Staff change the battery of a walking trainer through an opening in the back of its white backpack. Design the door; 60 a year.

Datum: X right, Y up from the hips, Z rearward.

- Opening: X ±114.5, Y 191.5 to 305.5, lower corners of 26.5, upper ones nearly square. The seat is at Z 102.
- Threads: M3 inserts at X ±105, Y 250, flush with the seat.
- Outside, the door continues the shell. At Z 102, 107, 110.5, 112.8 and 114 this has half widths of 133, 124, 114, 104 and 94, and lower edges at Y 182, 191, 201, 211 and 222.
- Battery: 190 × 70, centred at Y 252, rear face at Z 85, loose in an open tray. The door must keep it there as the patient walks.
- Its plug, 16 × 8, stands 13 mm out of that face at X 30, Y 262, with the cable leaving upward.

The door is a cut-out of the shell's own skin, 2.4 mm thick, so it lies flush. It measures 228 × 113, which leaves 0.5 mm all round in the opening. A doubly curved panel at 60 a year is printed in PA12 powder, then filled and painted with the same white.

Two Ø11 bosses rest on the seat beside the battery's middle. The M3 heads sink into 6.4 mm bores and bear 5 mm above the seat, so nothing catches clothing.

The battery's rear face lies 17 mm below the seat. Three ribs, 2.4 thick and 60 long, reach down to Z 88 and end in feet 10 mm wide, each with a 5 mm strip of soft foam glued on. Closing the door thus secures the battery too, with no strap or latch. Bare ribs with 0.2 mm of play would not do so reliably: shell, tray and door are all printed, each to about ±0.3 mm, so the play could be anything from 1.1 mm, where the battery knocks at each step, to −0.7 mm, where the ribs hold the door off its seat. Under the feet the gap is 3 mm on paper and 2.1 to 3.9 mm in practice, which always squeezes the foam. The ribs stand at X −60, 0 and 60, so the plug at X 30 has a clear bay and its cable can run upward between two of them.

The part in build123d (millimetres):

```python
"""Battery door."""

import math
from functools import cache
from build123d import *

CLEAR = {2.5: 2.9, 3: 3.4, 4: 4.5, 5: 5.5, 6: 6.6}
PACK_WALL = 2.4
PACK_TAPER = 7
PACK_LEVELS = [(0, 169.5, 153, 522, 52), (18, 169.3, 153.2, 521.4, 52), (35, 168.4, 154, 519, 51), (51, 166.2, 156, 513.5, 49), (65, 162.2, 159, 505, 47),
               (77, 156.8, 163, 493, 44), (87, 150, 168, 478, 40), (95, 142.2, 174, 459, 36), (102, 133.2, 182, 434, 32),
               (107, 123.7, 191, 405, 28), (110.5, 114, 201, 375, 24), (112.8, 104, 211, 346, 20), (114, 94, 222, 318, 16)]  # Z, half width, bottom, top, corner
SPINE_Z = 11
SPINE_T = 5
PANEL_HALF, DOOR_Y = 114, (192, 305)
DOOR_SCREWS = [(-105, 250), (105, 250)]  # abreast of the battery's middle
BATTERY, BATTERY_Y = (190, 70, 66), 252  # size without the tray, and the height of its middle
FOAM_GAP, FOAM_FOOT = 3, (10, 2.4)  # from the battery to the ribs' feet; width and thickness of a foot, which takes a strip of soft foam, 5 thick
ADD, CUT, KEEP = Mode.ADD, Mode.SUBTRACT, Mode.INTERSECT


def posts(points, d, z0, z1, mode=ADD, at=Plane.XY):
    add([at * Pos(*p, min(z0, z1)) * Solid.make_cylinder(d / 2, abs(z1 - z0)) for p in points], mode=mode)


def bores(points, d, z0, z1, at=Plane.XY):
    posts(points, d, z0, z1, CUT, at)


def prism(face, z0, z1, mode=ADD, at=Plane.XY):
    add([at * Pos(0, 0, z0) * Solid.extrude(f, (0, 0, z1 - z0)) for f in face.faces()], mode=mode)


def route(corners, closed=False):
    """Lines and tangent arcs past (x, y, radius) corners."""
    points, edges, arcs = [Vector(c[0], c[1]) for c in corners], [], []
    for k, (p, c) in enumerate(zip(points, corners)):
        r = c[2] if len(c) > 2 and (closed or 0 < k < len(points) - 1) else 0
        if not r:
            arcs.append((p, None, p))
            continue
        back, on = (points[k - 1] - p).normalized(), (points[(k + 1) % len(points)] - p).normalized()
        half = math.acos(back.dot(on)) / 2
        arcs.append((p + back * (r / math.tan(half)), p + (back + on).normalized() * (r / math.sin(half) - r), p + on * (r / math.tan(half))))
    for k, (start, middle, end) in enumerate(arcs):
        if middle is not None:
            edges.append(Edge.make_three_point_arc(start, middle, end))
        if (closed or k < len(arcs) - 1) and (end - arcs[(k + 1) % len(arcs)][0]).length > 1e-6:
            edges.append(Edge.make_line(end, arcs[(k + 1) % len(arcs)][0]))
    return edges


def upward(face):
    return face if face.normal_at().Z > 0 else -face


def outline(corners, r=0):
    """A flat face inside corners that are rounded by their own radius, or by r."""
    return upward(Face(Wire(route([c if len(c) > 2 else (*c, r) for c in corners], closed=True))))


def both_sides(corners):
    """The corners of the +X side, and their mirror images."""
    return [*corners, *[(-c[0], *c[1:]) for c in reversed(corners) if c[0]]]


def pack_body(levels, wall=0.0, hollow=False):
    depth, wires = abs(levels[-1][0]), []
    for z, half, y0, y1, r in levels:
        z = z * (1 - wall / depth) - (math.copysign(1, levels[-1][0]) if hollow and not z else 0)
        face = outline(both_sides([(half - wall, y0 + wall), (half - wall - PACK_TAPER * (y1 - y0) / 370, y1 - wall)]), r - wall)
        wires.append(Pos(0, 0, z) * face.outer_wire())
    return Solid.make_loft(wires)


DOOR_SEAT = 102
SPINE_REAR = SPINE_Z + SPINE_T


def door_outline(grow):
    return outline(both_sides([(PANEL_HALF + grow, DOOR_Y[0] - grow, 26 + grow), (PANEL_HALF + grow, DOOR_Y[1] + grow, 1)]))


BATTERY_Z = SPINE_REAR + 3


@cache
def make_battery_door():
    with BuildPart() as p:
        add(pack_body(PACK_LEVELS))
        add(pack_body(PACK_LEVELS, PACK_WALL, hollow=True), mode=CUT)
        prism(door_outline(0), DOOR_SEAT, 130, KEEP)
        inside = pack_body(PACK_LEVELS, 1)
        for x, y in DOOR_SCREWS:
            add(Pos(x, y, DOOR_SEAT) * Solid.make_cylinder(5.5, 30) & inside)
        for x in (-60, 0, 60):
            for w, h in ((2.4, 40), FOAM_FOOT):  # ribs and their feet keep the battery in its tray
                add(Pos(x - w / 2, BATTERY_Y - 30, BATTERY_Z + BATTERY[2] + FOAM_GAP) * Solid.make_box(w, 60, h) & inside)
        bores(DOOR_SCREWS, CLEAR[3], DOOR_SEAT, 130)
        bores(DOOR_SCREWS, 6.4, DOOR_SEAT + 5, 130)
    return p.part


result = make_battery_door()
```
